In a drone's nose a 480 g battery lies just behind a stack of steel ballast plates, and this part must keep the two apart in a 10 g landing and stop the plates turning on their single stud. Both stand on a 2 mm plywood tray; measured from the battery's front face on the centre line, the plates begin 2.5 mm ahead with a rear edge 76 mm wide to its sharp corners, of which 66 mm is straight once these are rounded, the stack is 12.2 mm high with a nut on top that needs a spanner, and the battery is 96 mm wide and 46 mm high, starts 1.5 mm above the tray, on a pad under its middle that is 40 mm long fore and aft, and is held down by a strap over its middle. Leave the tray uncut within 12 mm of the centre line, where a launch load passes; 200 a year.

At 10 g the battery pushes forward with 47 N. Only 2.5 mm is free between it and the steel, so a 2 mm plywood wall fits, 0.2 mm from the battery and 0.3 mm from the plates. If the wall gives a little, the plates back it up. The same small gap stops them from turning. The battery's middle lies 12.5 mm above the wall's top, so the strap must keep it from tipping over the front edge of its pad, 20 mm ahead of its middle: (47 N x 12.5 mm - 4.7 N x 20 mm) / 20 mm is about 25 N, which is little for a strap.

It is 76 mm wide, 5 mm more at each end than the straight part of the plates' rear edge, and 12 mm high, so a spanner passes over it to the nut. The upper corners are rounded to 8 mm.

Two tabs, 8 mm wide and 34 mm apart, go into the tray. Their inner edges are 13 mm from the centre line, outside the strip that must stay whole. The stop is laser-cut from the same plywood as the tray and glued.

CAD program (FreeCAD, mm):

```python
"""Battery stop. It keeps the pack off the steel trim weights, and those from turning on their stud.

Drawn lying flat: Y is up from the tray's top, X runs across from the centre line, and Z points aft, from the face toward the weights (z = 0) to the one toward the pack.
"""

import FreeCAD as App
import Part
from FreeCAD import Vector

PLY = 2
WEIGHT = (76, 48, 13)
BATTERY_STOP = (WEIGHT[0], 12)
STOP_TAB, STOP_TAB_PITCH = 8, 34  # the tray stays whole between them, where the launch hook pulls

width, height = BATTERY_STOP
part = Part.makeBox(width, height, PLY, Vector(-width / 2, 0, 0))
top_corners = [
    e for e in part.Edges
    if abs(e.CenterOfMass.z - PLY / 2) < 1e-6 and e.CenterOfMass.y > height / 2
]
part = part.makeFillet(8, top_corners)

tabs = [
    Part.makeBox(STOP_TAB, PLY, PLY, Vector(x - STOP_TAB / 2, -PLY, 0))
    for x in (-STOP_TAB_PITCH / 2, STOP_TAB_PITCH / 2)
]
part = part.multiFuse(tabs).removeSplitter()

result = part
Part.show(result)
```
